- The yielding piece of a clutch that spares a toy's gears when a cat holds the arm.
- Datum: the arm's top face, on the shaft's axis.
- Arm (ABS): six radial grooves in that face, from radius 7.7 to 11.8, 1.1 mm deep and 3.5 mm wide at the mouth, with flanks 55 degrees off the axis.
- Shaft: 6.8 mm across here, turns with the cup.
- Cup (nylon): open downward from 1.6 mm up, inner radius 12.2, outer 13.7. Four slots 3.3 mm wide run from its rim up to 9.1 and turn the disc.
- Coil spring: 10.7 mm inside, 12.5 outside, lower end 2.2 mm up; 4.8 N as fitted, 6 N after 1 mm of lift.
- Must hold to about 0.06 N m and slip below 0.15, greased or dry, either way round.
- 60,000 a year.

It must slide up its slots under load while its ridges climb, so friction decides the shape. Acetal rubs little against both ABS and nylon, and moulding gives all the features at once.

Six ridges, 1 mm high, match the grooves. They bear at their outer ends, at 11.5 mm. With grease (friction 0.15) the disc slips at about 0.08 N m, and dry (0.3) at about 0.14, so both stay under the limit.

The torque enters through four dogs 3 mm wide. If they were near the axis, their force and so their friction would be large enough to lock the disc. They reach out to 13.4 mm and bear in the cup's wall, beyond 12 mm. They are 7.1 mm high, so they stay in the slots through the whole lift, with 1 mm to spare at the top.

The plate is 2.2 mm thick and 23.4 mm across, which fits inside the cup. A hub of 10.2 mm centres the spring and lengthens the bore, so that the disc doesn't tilt.

The model, in build123d:

```python
"""Clutch disc. Its ridges climb out of the arm's grooves when the arm is held, and its dogs slide up the slots of the cup.

Heights count from the floor on which the toy stands: the arm's top face, the datum, is at z = 40.4 (ARM_TOP).
"""

import math
from build123d import *

def tan(degrees):
    return math.tan(math.radians(degrees))


DRAFT = 1
FINE_DRAFT = 0.6  # ribs, bores and seats
LEAD = 0.3  # lead-in chamfers
STUB_D = 7
DISC_D, DISC_T, CLUTCH_HUB_D, DISC_TOP = 23.4, 2.2, 10.2, 45
DOGS, DOG_R, DOG_W, DOG_TOP = 4, (10, 13.4), 3, 47.5  # the disc slides on these, far from the axis, where they rub little
DETENTS, DETENT_R = 6, (8, 11.5)
DETENT_H, DETENT_FLANK, DETENT_LAND = 1, 55, 0.6
ARM_AT = 210
ARM_TOP = 40.4
ON_BASE = (Align.CENTER, Align.CENTER, Align.MIN)
CUT = Mode.SUBTRACT


def post(d, z0, z1, at=((0, 0),), mode=Mode.ADD, draft=DRAFT):
    """A round boss or hole, d across at z0, that narrows by its draft toward z1."""
    high = abs(z1 - z0)
    with Locations(*[Location((x, y, z0), (0 if z1 > z0 else 180, 0, 0)) for x, y in at]):
        if draft:
            Cone(d / 2, d / 2 - high * tan(draft), high, align=ON_BASE, mode=mode)
        else:
            Cylinder(d / 2, high, align=ON_BASE, mode=mode)


def bore(d, z0, z1, at=((0, 0),), draft=0):
    """A hole with a lead-in at its mouth z0."""
    post(d, z0, z1, at, CUT, draft)
    post(d + 2 * LEAD, z0, z0 + math.copysign(LEAD + 0.1, z1 - z0), at, CUT, 45)


def rise(outline, z0, z1, mode=Mode.ADD, draft=DRAFT):
    """A plan outline, true to size at z0, drawn up or down to z1 with draft."""
    for face in outline.faces():
        face = face.moved(Location((0, 0, z0)))
        extrude(face if (face.normal_at().Z > 0) == (z1 > z0) else -face, abs(z1 - z0), taper=draft, mode=mode)


def ridges(count, radii, z, high, land, flank, first=0, mode=Mode.ADD):
    """Radial ridges of trapezoid section on the face at z; a negative height points them down."""
    foot = land / 2 + abs(high) * tan(flank)
    with BuildSketch(*[Plane.YZ.rotated((0, 0, first + k * 360 / count)).offset(radii[0]) for k in range(count)]) as section:
        corners = [(-foot, z), (foot, z), (land / 2, z + high), (-land / 2, z + high)]
        Polygon(*(corners if high > 0 else corners[::-1]), align=None)
    extrude(section.sketch, radii[1] - radii[0], mode=mode)


def dogs_plan(radii, width):
    with BuildSketch() as outline:
        with PolarLocations(sum(radii) / 2, DOGS):
            Rectangle(radii[1] - radii[0], width)
    return outline.sketch


with BuildPart() as disc:
    post(DISC_D, ARM_TOP, ARM_TOP + DISC_T, draft=0)
    rise(dogs_plan(DOG_R, DOG_W), ARM_TOP, DOG_TOP, draft=FINE_DRAFT)
    chamfer(disc.edges().group_by(Axis.Z)[-1], 0.6)
    post(CLUTCH_HUB_D, ARM_TOP + DISC_T, DISC_TOP)
    ridges(DETENTS, DETENT_R, ARM_TOP, -DETENT_H, DETENT_LAND, DETENT_FLANK, ARM_AT)
    bore(STUB_D + 0.05, ARM_TOP, DISC_TOP, draft=FINE_DRAFT)

result = disc.part
```
